Two halves of hand pruning shears turn on this part, and the owner resets their play with it. Depths are in mm from the outer face of the washer.

- Washer: 0 to 0.5, bore 7, outside 13.
- Moving blade: 0.5 to 3.5, bore 6.5, hardened; it swings 40° at every cut.
- Fixed half: a counterbore of 6.5 from 3.5 to 5.6, then an M6 × 0.75 thread to 8.5.
- Lock nut: 8.5 to 11.5, same thread.
- Across the plane at 3.5, a cut loads the joint with 770 N, and handles forced apart at their open stop with about 4,000 N.
- Wear is taken up by screwing the part further in, so some travel must remain.
- An ordinary open spanner must turn and hold it while the nut is tightened.
- It is exposed to sap and rain, and oiled now and then.
- 10,000 a year.

The load crosses the joint at 3.5 mm depth, so plain shank and not thread has to lie there. The journal is 6.46 mm thick and ends at 4.3 mm, 0.8 mm inside the fixed half. Shear is 4,000 / 33 mm² = 120 MPa at worst and 23 MPa in a cut, so wear decides the steel. The bolt is therefore case-hardening steel 16MnCr5, hardened and then ground on the journal, which has 0.04 mm of play in the blade.

The rolled thread starts at 5.1 mm, after a short run-out. That is 0.5 mm before the tapped hole, and this is the travel left for taking up wear. At 12.3 mm long, the bolt fills the nut and stands 0.8 mm out of it.

The head is 12.5 mm across, just inside the washer, and domed so that it doesn't catch. Two flats 9 mm apart take the spanner. Head and shank are cold headed from wire, and nickel plating resists the sap.

The part in CadQuery (millimetres):

```python
"""Pivot bolt."""

import math

import cadquery as cq

BLADE_T = 3
JOURNAL_D = 6.46
PILOT = 0.8
THREAD_D = 6
BOLT_L = 12.3
ROLL_D, RUN_OUT, HEAD_FILLET = 5.45, 0.8, 0.25
HEAD_D = 12.5
HEAD_RIM = 1.4
HEAD_H = 3.6
HEAD_FLATS = 9
WASHER_T = 0.5
JOURNAL_L = WASHER_T + BLADE_T + PILOT


def dome(diameter, height, z):
    """The middle and the end of the arc of a domed head, from the axis to its rim at z."""
    radius = (diameter**2 / 4 + height**2) / (2 * height)
    angle = math.asin(diameter / 2 / radius) / 2
    middle = (radius * math.sin(angle), z + height - radius * (1 - math.cos(angle)))
    return middle, (diameter / 2, z)


thread_top, tip = -JOURNAL_L - RUN_OUT, (THREAD_D - ROLL_D) / 2
bolt = (
    cq.Workplane("XZ")
    .moveTo(0, HEAD_H)
    .threePointArc(*dome(HEAD_D, HEAD_H - HEAD_RIM, HEAD_RIM))
    .lineTo(HEAD_D / 2, 0)
    .lineTo(JOURNAL_D / 2 + HEAD_FILLET, 0)
    .tangentArcPoint((JOURNAL_D / 2, -HEAD_FILLET), relative=False)
    .lineTo(JOURNAL_D / 2, -JOURNAL_L)
    .lineTo(ROLL_D / 2, -JOURNAL_L - RUN_OUT / 2)
    .lineTo(ROLL_D / 2, thread_top)
    .lineTo(THREAD_D / 2, thread_top)
    .lineTo(THREAD_D / 2, tip - BOLT_L)
    .lineTo(ROLL_D / 2, -BOLT_L)
    .lineTo(0, -BOLT_L)
    .close()
    .revolve(360, (0, 0), (0, 1))
    .intersect(cq.Workplane("XY").box(2 * HEAD_D, HEAD_FLATS, 3 * BOLT_L))
)

result = bolt
```
